- Keeps two sliding shear jaws pressed together at their pivot, with no end play, and follows small wear.
- It sits between the pivot bolt's head and the upper jaw's flat face.
- Bolt: head 10 mm across, shank 6.94 mm. The head doesn't rotate with the jaw.
- Jaw: 7.0 mm bore; it swings about 40° under the washer. Its flat face ends 7.9 mm from the axis on one side.
- Fitted height, head to jaw: 0.42 mm.
- Force wanted at that height: about 90 N.
- The washer should stay with the bolt's head and let the jaw slide.
- Greased, but open to rain and grit.
- 200,000 a year.

There is only 0.42 mm of height for a 90 N spring, which suits a shallow disc spring. It is stamped from 0.4 mm spring steel, dished by 0.25 mm, hardened, and mechanically plated with zinc, passivated yellow, against rain. Electroplating could charge the hard steel with hydrogen, and the washer, which is always under load, might then crack. Under the head only 0.02 mm of the dish is left. The force there is estimated at 90 N and is to be measured.

The outside diameter is 14 mm, so the rim stays on the jaw's flat face, 0.9 mm short of where it ends. The 7.2 mm hole clears the shank.

The raised inner rim meets the bolt's head. Forty radial V grooves, 0.45 mm wide and 0.1 mm deep, leave ribs only about 0.12 mm wide at the hole. These are meant to bite the head, while the smooth underside lets the jaw slide. But the jaw drags on the outer rim, 7 mm from the axis, and the head holds the inner rim, at 3.6 mm, so the ribs need 7 / 3.6 = 1.9 times the jaw's friction coefficient. Whether they reach that in grease, with only 90 / 40 = 2.3 N on each, is to be tested.

The part in FreeCAD (millimetres):

```python
"""Ribbed washer. A disc spring, drawn free: the bolt's head presses it all but flat."""

import FreeCAD as App
import Part
from FreeCAD import Vector

WASHER_D, RIBS, GROOVE_W = 14, 40, 0.45
WASHER_HOLE, WASHER_T, GROOVE_DEPTH = 7.2, 0.4, 0.1
DISH = 0.25


def on_dish(reach, lift):
    """A corner of the washer's section, so high above its underside."""
    return Vector(reach, 0, lift + DISH * (WASHER_D - 2 * reach) / (WASHER_D - WASHER_HOLE))


def rib_grooves():
    """The V grooves between the washer's ribs, which run in under the bolt's head and are meant to bite it."""
    inner, outer = (on_dish(reach, WASHER_T) for reach in (WASHER_HOLE / 2 - 0.2, WASHER_D / 2 + 0.2))
    run = outer - inner
    across = Vector(0, GROOVE_W / 2, 0)
    up = run.cross(Vector(0, 1, 0)).normalize() * GROOVE_DEPTH
    corners = [inner - up, inner + across, inner + up, inner - across]
    groove = Part.Face(Part.makePolygon(corners + corners[:1])).extrude(run)
    return [groove.rotated(Vector(0, 0, 0), Vector(0, 0, 1), i * 360 / RIBS) for i in range(RIBS)]


inner, outer = WASHER_HOLE / 2, WASHER_D / 2
section = [on_dish(inner, 0), on_dish(outer, 0), on_dish(outer, WASHER_T), on_dish(inner, WASHER_T)]
washer = Part.Face(Part.makePolygon(section + section[:1])).revolve(Vector(0, 0, 0), Vector(0, 0, 1), 360)
washer = washer.cut(rib_grooves())

result = washer
Part.show(result)
```
